Design the hinged cover of a valve positioner, opened for setting up and read while shut. Use the shaft axis as origin and z from the seam with the box below. The seam's outline is 126.5x81.5, R5.75, from x −97.25 to 29.25. A tongue on the box, 1.5 high, runs 1.7 to 2.8 mm in from that edge and passes inside the two screw positions at (−89.5, ±33), where the box has M4 threads. The screws, M4 with a waisted shank and a 7 mm head 2.6 high, must not get lost. A 41 mm long hinge leaf seats at x 28.9, with M5 screws at y ±13, z 10.5. The display shows 16x52 mm, centred on (−10, 0); a clear pane 29x66x2 goes over it on 0.5 mm tape. Screw heads inside reach z 12.3. Total room above the seam is 26 mm. Expect IP65 washing and, if an air seal fails, 0.15 bar from inside. Yearly need: 2,000.

IP65 depends on the gasket line, so I start there. A groove 3.5 deep follows the tongue and holds a 3 mm sponge strip, which the tongue presses to 2 mm when the lid lands metal on metal. The line passes inside the screws, so their holes need no seal.

Groove, window and ribs come straight from the die, which suits 2,000 a year. The lid is A380, machined for screws and hinge, then powder-coated. It is 16 high with a 2 mm top, so the ceiling at z 14 clears the screw heads by 1.7.

The window is 18x54, a little larger than the display, and its sides flare outward by 10°. The pane goes in from below, where pressure pushes it onto its seat, and two ribs 1.5 high locate it across its width. Lengthwise the side walls leave it about 1.5 mm at each end, so it is centred by eye; it overlaps the window by 6 mm there. At 0.15 bar the lid sees roughly 135 N.

Each screw passes a threaded M4 land between an 8 mm counterbore and a 4.5 mm chamber. Once through, its waist hangs free and it stays with the lid.

The part in CadQuery (millimetres):

```python
"""Lid."""

import math
import cadquery as cq

M4 = (4, 0.7, 3.3)
M5 = (5, 0.8, 4.2)
DRILL_POINT = 118
EDGE_BREAK = 0.3
LENGTH, WIDTH, CORNER_R = 125, 80, 5
HINGE_END = 28.5
PORT_END = HINGE_END - LENGTH
MID_X = HINGE_END - LENGTH / 2
PLATE_T, GASKET_GAP, BODY_H, LID_H = 20, 1, 43, 16
BODY_Z = PLATE_T + GASKET_GAP
SEAM_Z = BODY_Z + BODY_H
DRAFT = 1
LID_CORE_DRAFT = 2.5
FLARE = 0.75  # what the draft adds a side at the seam
LID_TOP_T = 2
ROOT_R = 1
LID_EDGE_R = 2.5
LID_SCREW_INSET = 7
LID_SCREWS = [(PORT_END + LID_SCREW_INSET, side * (WIDTH / 2 - LID_SCREW_INSET)) for side in (-1, 1)]
LID_COUNTERBORE, LID_CHAMBER = (8, 3), (4.5, 9)  # (diameter, depth); an M4 land between them keeps the screw captive
SCREW_LAND_R = 2.7
GROOVE, GROOVE_DEPTH, LID_WALL = (1.1, 4.4), 3.5, 5.5
PAD_W, PAD_T = 10, 12.5  # pads keep the holes of the hinge screws blind
PAD_TAP = (8.2, 9.4)
HINGE_L = 41
HINGE_SEAT_X, HINGE_SEAT_L = HINGE_END + 0.4, HINGE_L + 0.6
PIN_Z = 61
HINGE_SCREW_OFFSET, HINGE_SCREW_YS = 13.5, (-13, 13)
DISPLAY_AT = (-10, 0)
WINDOW_R = 1.5
LID_WINDOW = (18, 54)
WINDOW_DRAFT = 10
PANE = (29, 66)
PANE_RIB, PANE_RIB_H, PANE_PLAY = (2, 40), 1.5, 0.2


def point_length(d):
    """Height of a twist drill's cone."""
    return d / 2 / math.tan(math.radians(DRILL_POINT / 2))


def drilled(x, y, d, depth):
    """The room of a hole that is drilled up from the seam."""
    return (
        cq.Workplane("XZ", origin=(x, y, 0))
        .polyline([(0, 0), (d / 2, 0), (d / 2, depth), (0, depth + point_length(d))])
        .close()
        .revolve(360, (0, 0), (0, 1))
    )


def tapped(y, z, thread, length, depth):
    """The room of a blind hole in the hinge seat that is drilled to a depth, chamfered, and tapped over a length."""
    d, _, pilot_d = thread
    return (
        cq.Workplane("XY", origin=(HINGE_SEAT_X, y, z))
        .polyline([(0, 0), (0, d / 2 + EDGE_BREAK), (-EDGE_BREAK, d / 2), (-length, d / 2), (-length, pilot_d / 2),
                   (-depth, pilot_d / 2), (-depth - point_length(pilot_d), 0)])
        .close()
        .revolve(360, (0, 0), (1, 0))
    )


def drafted_block(size, r, at, height, angle):
    """A rounded rectangle drawn up or down from a point and narrowing by the draft angle."""
    outline = cq.Sketch().rect(*size).vertices().fillet(r)
    return cq.Workplane("XY", origin=at).placeSketch(outline).extrude(height, taper=angle)


def seal_outline(inset):
    """The line that runs inset from the seam's edge and passes inside the two lid screws."""
    sx, sy = LID_SCREWS[1]
    bend, notch = LID_SCREW_INSET + FLARE - inset, SCREW_LAND_R + inset
    x0, x1, y1 = sx - bend, HINGE_END + FLARE - inset, sy + bend
    return (
        cq.Workplane("XY")
        .moveTo(x0, notch + bend - sy)
        .lineTo(x0, sy - notch - bend)
        .radiusArc((sx, sy - notch), bend)
        .radiusArc((sx + notch, sy), -notch)
        .radiusArc((sx + notch + bend, y1), bend)
        .lineTo(x1 - bend, y1)
        .radiusArc((x1, sy), bend)
        .lineTo(x1, -sy)
        .radiusArc((x1 - bend, -y1), bend)
        .lineTo(sx + notch + bend, -y1)
        .radiusArc((sx + notch, -sy), bend)
        .radiusArc((sx, notch - sy), -notch)
        .radiusArc((x0, notch + bend - sy), bend)
        .close()
    )


def lid_outside():
    seam = (LENGTH + 2 * FLARE, WIDTH + 2 * FLARE)
    cap = drafted_block(seam, CORNER_R + FLARE, (MID_X, 0, 0), LID_H, DRAFT).faces(">Z").edges().fillet(LID_EDGE_R)
    for x, y in LID_SCREWS:
        d, depth = LID_COUNTERBORE
        cap = cap.cut(cq.Workplane("XY", origin=(x, y, LID_H)).circle(d / 2).extrude(-depth, taper=5))
    return cap.cut(drafted_block(LID_WINDOW, WINDOW_R, (*DISPLAY_AT, LID_H - LID_TOP_T), LID_TOP_T, -WINDOW_DRAFT))


def lid_room():
    pad_end = PIN_Z + HINGE_SCREW_OFFSET - PAD_W / 2 - SEAM_Z
    room = seal_outline(LID_WALL).extrude(LID_H - LID_TOP_T, taper=LID_CORE_DRAFT)
    for y in HINGE_SCREW_YS:
        room = room.cut(drafted_block((2 * PAD_T, PAD_W), 3, (HINGE_SEAT_X, y, pad_end), LID_H, -LID_CORE_DRAFT))
    # the upright corners between the pads and the end wall
    wall_x = HINGE_END + FLARE - LID_WALL
    corners = cq.selectors.BoxSelector(
        (wall_x - 1.5, -20, pad_end + ROOT_R), (wall_x + 0.5, 20, LID_H - LID_TOP_T - ROOT_R)
    )
    return room.edges(corners).fillet(1.5 * ROOT_R).faces(">Z").edges().fillet(ROOT_R)


def seal_groove():
    outer, inner = GROOVE
    return (
        seal_outline(outer).extrude(GROOVE_DEPTH, taper=LID_CORE_DRAFT)
        .cut(seal_outline(inner).extrude(GROOVE_DEPTH, taper=-LID_CORE_DRAFT))
        .faces(">Z").edges().fillet(ROOT_R / 2)
    )


def lid_casting():
    casting = lid_outside().cut(lid_room()).cut(seal_groove())
    # two ribs locate the pane across its width
    ceiling = LID_H - LID_TOP_T
    rib_x = (PANE[0] + 2 * PANE_PLAY + PANE_RIB[0]) / 2
    for side in (-1, 1):
        at = (DISPLAY_AT[0] + side * rib_x, DISPLAY_AT[1], ceiling)
        casting = casting.union(drafted_block(PANE_RIB, 0.8, at, -PANE_RIB_H, WINDOW_DRAFT))

    def at_rib_root(edge):
        c = edge.Center()
        return (
            abs(c.z - ceiling) < 0.01
            and abs(abs(c.x - DISPLAY_AT[0]) - rib_x) < PANE_RIB[0]
            and abs(c.y - DISPLAY_AT[1]) < PANE_RIB[1] / 2 + 1
        )

    return casting.edges().filter(at_rib_root).fillet(ROOT_R / 2)


lid = lid_casting()
for x, y in LID_SCREWS:
    lid = lid.cut(drilled(x, y, *LID_CHAMBER))
lid = lid.cut(cq.Workplane("XY").pushPoints(LID_SCREWS).circle(M4[0] / 2).extrude(LID_H))
lid = lid.cut(
    cq.Workplane("XY", origin=(HINGE_SEAT_X, 0, 0)).box(2, HINGE_SEAT_L, 2 * LID_H, centered=(False, True, True))
)
for y in HINGE_SCREW_YS:
    lid = lid.cut(tapped(y, PIN_Z + HINGE_SCREW_OFFSET - SEAM_Z, M5, *PAD_TAP))

result = lid
```
